Job: clamp and seal a 6.35 × 4.0 mm fluoropolymer tube in the threaded arm of an acid valve, by gloved hand alone.

Depths are from the arm's end, going inwards.

- Arm (PFA): plain nose 9.5 mm in diameter to 2 mm; full 7/16-20 UNF thread from 2.8 to 13.7 mm. Its mouth is a cone, 8.4 mm wide and 15 degrees a side, narrowing to a 6.5 mm tube socket at 3.5 mm. The nose is thin at the mouth, and its spread must be limited.
- Pressure: 3.45 bar at 65 °C, which pushes the tube out with 10.9 N.
- The user must feel a definite end to tightening.
- No loose small pieces to drop or lose.
- Room: 10 mm beyond the arm's end; a handle passes 12.4 mm from the tube's axis.
- Strong acids, hydrofluoric included, and no metal.
- 10,000 a year.

No loose pieces means the ferrule has to be part of the nut. At 10,000 a year I mould both as one in PFA, with a core that unscrews from the thread.

The ferrule's tip is 8.0 mm outside with a 0.65 mm wall. Finger tight, it touches the cone 0.75 mm in. Another 1.5 turns push it 1.9 mm deeper, where the cone is about 1 mm narrower, so it closes on the tube. Two ridges bored 6.45 mm let the tube pass, then bite. They stand 0.125 mm proud, low enough to strip off the pin that forms the tube's hole.

A 9.6 mm pocket surrounds the arm's nose and limits its spread. Its floor meets the arm's end and gives the definite stop.

Six ribs, 17.4 mm across, suit gloved fingers. With six notches in the collar, they also hold the nut in the cavity while the core unscrews. The 4.1 mm end wall may sink a little.

The model, in CadQuery:

```python
"""Nut. Six ribs, a notched collar and a built-in ferrule; it stands on its end face."""

import cadquery as cq
from math import radians, tan

TUBE_D = 6.35
THREAD_D, PITCH = 11.11, 1.27  # formed in the moulds and drawn plain
DRAFT = 0.5
LEAD_ANGLE = 20  # run()'s default; the ferrule's seat has its own angle


def rise(length):
    """Draft over a length."""
    return length * tan(radians(DRAFT))


def run(d1, d2, angle=LEAD_ANGLE):
    """Length of a cone between two diameters."""
    return (d1 - d2) / 2 / tan(radians(angle))


NECK_D = 9.5
ARM_END = 29.5
THREAD_RUN = (THREAD_D - NECK_D) / 2
CONE_D = 8.4  # mouth of the ferrule's seat
CONE_ANGLE = 15
NUT_D, NUT_L, NUT_WALL = 17.4, 17.5, 4.1
FLUTES, FLUTE_ROOT_D, FLUTE_R, NUT_RIB_R = 6, 14.8, 7, 1.5
COLLAR_D, COLLAR_L, RIB_SLOPE = 14.2, 1, 0.5
NOTCH_W, NOTCH_DEPTH = 1.5, 0.7
NUT_HOLE, NUT_LEAD = 6.7, 0.4
RIDGES, RIDGE_D, RIDGE_R, RIDGE_PITCH = 2, TUBE_D + 0.1, 0.25, 0.6  # inside the ferrule's tip, to bite the tube
FERRULE_D, FERRULE_TIP_D, FERRULE_ROOT = 8.3, 8, 0.1
POCKET_D, POCKET_L = NECK_D + 0.1, 1.5  # keeps the arm's nose from spreading; its floor stops the nut
TURNS_TIGHT = 1.5
NUT_END = ARM_END + TURNS_TIGHT * PITCH + NUT_WALL
FERRULE_TIP = NUT_END - ARM_END + run(CONE_D, FERRULE_TIP_D, CONE_ANGLE)  # finger tight, it meets its seat
NUT_THREAD_TO = NUT_WALL + POCKET_L + THREAD_RUN


def tube_hole():
    """The tube's way through a nut and its ferrule, past the ridges."""
    hollow = (
        cq.Workplane("XZ")
        .polyline([(0, 0), (NUT_HOLE / 2 + rise(FERRULE_TIP), 0), (NUT_HOLE / 2, FERRULE_TIP), (0, FERRULE_TIP)])
        .close()
        .revolve(360, (0, 0, 0), (0, 1, 0))
    )
    ridges = (
        cq.Workplane("XZ")
        .pushPoints([(RIDGE_D / 2 + RIDGE_R, FERRULE_TIP - RIDGE_R - n * RIDGE_PITCH) for n in range(RIDGES)])
        .circle(RIDGE_R)
        .revolve(360, (0, 0, 0), (0, 1, 0))
    )
    return hollow.cut(ridges)


def grip(inset):
    """Outline of the ribs, drawn in by the draft."""
    return (
        cq.Sketch()
        .circle(NUT_D / 2 - inset)
        .parray(FLUTE_ROOT_D / 2 + FLUTE_R, 180 / FLUTES, 360, FLUTES)
        .circle(FLUTE_R + inset, mode="s")
        .reset()
        .clean()
        .vertices()
        .fillet(NUT_RIB_R - inset)
        .reset()
    )


nut = (
    cq.Workplane("XY")
    .placeSketch(grip(0), grip(rise(NUT_L)).moved(cq.Location(cq.Vector(0, 0, NUT_L))))
    .loft(ruled=True)
)

collar = (
    cq.Workplane("XZ")
    .polyline([(COLLAR_D / 2, NUT_L - COLLAR_L), (NUT_D / 2, NUT_L - COLLAR_L - RIB_SLOPE),
               (NUT_D / 2, NUT_L), (COLLAR_D / 2 - rise(COLLAR_L), NUT_L)])
    .close()
    .revolve(360, (0, 0, 0), (0, 1, 0))
)

hollow = (
    cq.Sketch()
    .polygon([(0, FERRULE_TIP), (FERRULE_TIP_D / 2, FERRULE_TIP), (FERRULE_D / 2, NUT_WALL),
              (POCKET_D / 2 - rise(POCKET_L), NUT_WALL), (POCKET_D / 2, NUT_WALL + POCKET_L),
              (THREAD_D / 2, NUT_THREAD_TO), (THREAD_D / 2, NUT_L - NUT_LEAD),
              (THREAD_D / 2 + NUT_LEAD, NUT_L), (0, NUT_L), (0, FERRULE_TIP)])
    .vertices(cq.selectors.NearestToPointSelector((FERRULE_D / 2, NUT_WALL, 0)))
    .fillet(FERRULE_ROOT)
    .reset()
)
inside = cq.Workplane("XZ").placeSketch(hollow).revolve(360, (0, 0, 0), (0, 1, 0))

notches = (
    cq.Workplane("XY", origin=(0, 0, NUT_L))
    .polarArray(COLLAR_D / 2, 180 / FLUTES, 360, FLUTES)
    .rect(NUT_D - THREAD_D, NOTCH_W)
    .extrude(-NOTCH_DEPTH, taper=DRAFT)
)

result = nut.cut(collar).cut(inside).cut(tube_hole()).cut(notches)
```
